- Left support, as seen from the front of the drone, of a battery cradle that can be clamped at any height on the drone's mast.
- Datum: the centreline of the left mast tube (10 mm square) fore and aft, the tube's inner face sideways, and the cradle's underside.
- A clamping saddle outside the tube pulls this piece against the inner face. Its two M3 screws pass 10 mm ahead of and behind the tube, 12 mm up, and reach 3 mm past the face. There is no room for nuts beside the batteries.
- A deck plate, 198 mm long, rests on it, with M3 bolts 86 mm ahead, 96 mm behind, and 12.5 mm inward.
- Load: half of 1.3 kg of batteries, 10 N on landing. Clamping must not need holes in the tube.
- Two a year.

One face has to lie on the tube and another under the deck, so I use aluminium angle, 20 × 20 × 3 mm, sawn to 210 mm and drilled in a jig.

The wall follows from the clamp, not from the batteries. With no room for nuts, the saddle's screws thread straight into the upright leg. Its 3 mm hold six turns of M3, and the screws end flush with the inside. A 1.5 mm wall would give three turns, too few for a clamp that is slackened whenever the cradle is moved. The batteries' 10 N hardly load such a section.

The deck sits 5 mm further aft than the tube, so the threads aren't at the middle: they lie at +15 and -5 mm from it, and the piece has a front and a rear. The horizontal leg is 20 mm wide and carries the deck bolts 12.5 mm in, which leaves 7.5 mm to the edge. At each end 14 mm of angle runs past the bolt and supports the whole deck.

The model, in build123d:

```python
"""Left cradle angle, left as seen from the front of the drone.

x runs forward from the middle of its length, 5 mm behind the tube's centreline; y runs inward from the tube's inner face, z up from the cradle's underside.
"""

from build123d import *

TUBE = 10
M3_HOLE = 3.2
UPRIGHT_X = 31.5
CRADLE_ANGLE = (20, 20, 3)
CRADLE_L = 210
CRADLE_Y = 5
DECK_BOLT_X = 14
DECK_BOLT_Y = 91
SADDLE_BOLTS = 20
SADDLE_RISE = 12
SIDES = (-1, 1)


def angle(section, length, flat=(), standing=()):
    """Angle with its heel on the x axis. flat: (x, y, d) in the leg along +y; standing: (x, z, d) in the leg along +z."""
    width, height, wall = section
    with BuildPart() as part:
        with BuildSketch(Plane.YZ):
            Polygon((0, 0), (width, 0), (width, wall), (wall, wall), (wall, height), (0, height), align=None)
        extrude(amount=length / 2, both=True)
        for x, y, d in flat:
            with Locations((x, y, 0)):
                Cylinder(d / 2, 2 * wall, mode=Mode.SUBTRACT)
        for x, z, d in standing:
            with Locations(Location((x, 0, z), (90, 0, 0))):
                Cylinder(d / 2, 2 * wall, mode=Mode.SUBTRACT)
    return part.part


def both(*distances):
    return [way * distance for distance in distances for way in SIDES]


side = -1

saddle = [(y - side * CRADLE_Y, SADDLE_RISE, 3) for y in both(SADDLE_BOLTS / 2)]  # M3

result = angle(CRADLE_ANGLE, CRADLE_L, [(y, UPRIGHT_X - TUBE / 2 - DECK_BOLT_X, M3_HOLE) for y in both(DECK_BOLT_Y)], saddle)
```
